Warm air leaves a detector's lifting slide through a vented front cover, and one plate must hold both the fan and that cover's lower fixings. From the fan's centre, two steel ribs stand with their inner faces 102 mm left and right. Each has two holes for M5 screws, 35 mm above and below centre, on a line 5 mm behind the plate's front face. The fan is 80 mm square with a 76 mm throat and M4 threads on a 71.5 mm square, and it mounts behind. The cover's posts need M6 threads 74 mm left and right, 10 mm below centre. The slide is raised and tilted with the plate aboard, so weight counts. 80 plates a year are wanted.

The ribs can only be screwed to the plate's ends, and that decides its thickness. Ten millimetres leaves 2.5 mm of metal on each side of an M5 thread on the middle line. In steel such a plate would weigh 1.4 kg; in 6061 aluminium it is 0.5 kg, which matters on a part that is lifted.

It is laser-cut to 203 x 110 mm. At 204 mm, the whole space between the ribs, it would have no play, and a few tenths of a millimetre in the cut, the ribs or their paint would keep it out. Slotted shims round the end screws fill the 0.5 mm left at each end, so that tightening doesn't pull the ribs inward. The 76 mm opening matches the fan's throat, so no edge stands in the air. Four 4.5 mm holes pass the fan's screws from the front. The two M6 threads for the cover's posts lie outside the opening, with 33.7 mm of metal between, and clear of the end threads. Those, two in each end and 12 mm deep, are drilled in a jig. Anodising protects the surface.

The part in FreeCAD (millimetres):

```python
"""Fan plate. The fan's centre lies at x = 0, z = 654; the front face lies at y = -75 and looks toward -Y."""

import math
import FreeCAD as App
import Part
from FreeCAD import Vector


def polar(radius, angle):
    return (radius * math.cos(math.radians(angle)), radius * math.sin(math.radians(angle)))


def ring(diameter, count, start=0, centre=(0, 0)):
    spots = [polar(diameter / 2, start + k * 360 / count) for k in range(count)]
    return [(centre[0] + u, centre[1] + v) for u, v in spots]


def grid(us, vs):
    return [(u, v) for u in us for v in vs]


def about(centres, spots):
    return [(a + u, b + v) for a, b in centres for u, v in spots]


def pair(size):
    return (-size, size)


def span(middle, half):
    return (middle - half, middle + half)


VENT_Z = 654
PITCH = {3: 0.5, 4: 0.7, 5: 0.8, 6: 1, 8: 1.25, 10: 1.5, 12: 1.75}
TAP_DRILL = {3: 2.5, 4: 3.3, 5: 4.2, 6: 5, 8: 6.8, 10: 8.5, 12: 10.2}
CLEAR = {3: 3.4, 4: 4.5, 5: 5.5, 6: 6.6, 8: 9, 10: 11, 12: 13.5}
RIB_T = 6
RIB_X = 108
FAN_PLATE_HALF = RIB_X - RIB_T - 0.5  # shims fill the gap to each rib
BRIDGE_FRONT = -75
SHIELD_POSTS = ring(148, 2, 0, (0, VENT_Z - 10))
FAN_PLATE_T, FAN_PLATE_SCREWS = 10, grid([BRIDGE_FRONT + 5], span(VENT_Z, 35))
FAN_SCREWS = grid(pair(35.75), pair(35.75))
FACING = {"+Z": Vector(0, 0, 1), "-Z": Vector(0, 0, -1), "+X": Vector(1, 0, 0), "-X": Vector(-1, 0, 0), "+Y": Vector(0, 1, 0), "-Y": Vector(0, -1, 0)}


def at(way, level, spots):
    """Places on the face at this level that looks this way; a spot gives the two other coordinates."""
    k = "XYZ".index(way[1])
    return [(Vector(*spot[:k], level, *spot[k:]), FACING[way]) for spot in spots]


def both(axis, level, spots, middle=0):
    """The same places on two faces that look away from each other."""
    return at("-" + axis, middle - level, spots) + at("+" + axis, middle + level, spots)


def raised(places, height):
    return [(point + normal * height, normal) for point, normal in places]


def block(xs, ys, zs):
    return Part.makeBox(xs[1] - xs[0], ys[1] - ys[0], zs[1] - zs[0], Vector(xs[0], ys[0], zs[0]))


def drill(shape, places, diameter, depth):
    return shape.cut([Part.makeCylinder(diameter / 2, depth, point, normal * -1) for point, normal in places])


def blind(shape, places, diameter, depth):
    """Holes that end in the drill's point."""
    shape = drill(shape, places, diameter, depth)
    return shape.cut([Part.makeCone(diameter / 2, 0, 0.3 * diameter, point, normal * -1) for point, normal in raised(places, -depth)])


def tap(shape, places, size, depth):
    """Blind threads, drilled three pitches deeper."""
    shape = blind(shape, places, TAP_DRILL[size], depth + 3 * PITCH[size])
    return drill(shape, places, size, depth)


plate = block(pair(FAN_PLATE_HALF), (BRIDGE_FRONT, BRIDGE_FRONT + FAN_PLATE_T), span(VENT_Z, 55))
plate = drill(plate, at("-Y", BRIDGE_FRONT, [(0, VENT_Z)]), 76, FAN_PLATE_T)
plate = drill(plate, at("-Y", BRIDGE_FRONT, about([(0, VENT_Z)], FAN_SCREWS)), CLEAR[4], FAN_PLATE_T)
plate = drill(plate, at("-Y", BRIDGE_FRONT, SHIELD_POSTS), 6, FAN_PLATE_T)
plate = tap(plate, both("X", FAN_PLATE_HALF, FAN_PLATE_SCREWS), 5, 12)

result = plate
Part.show(result)
```
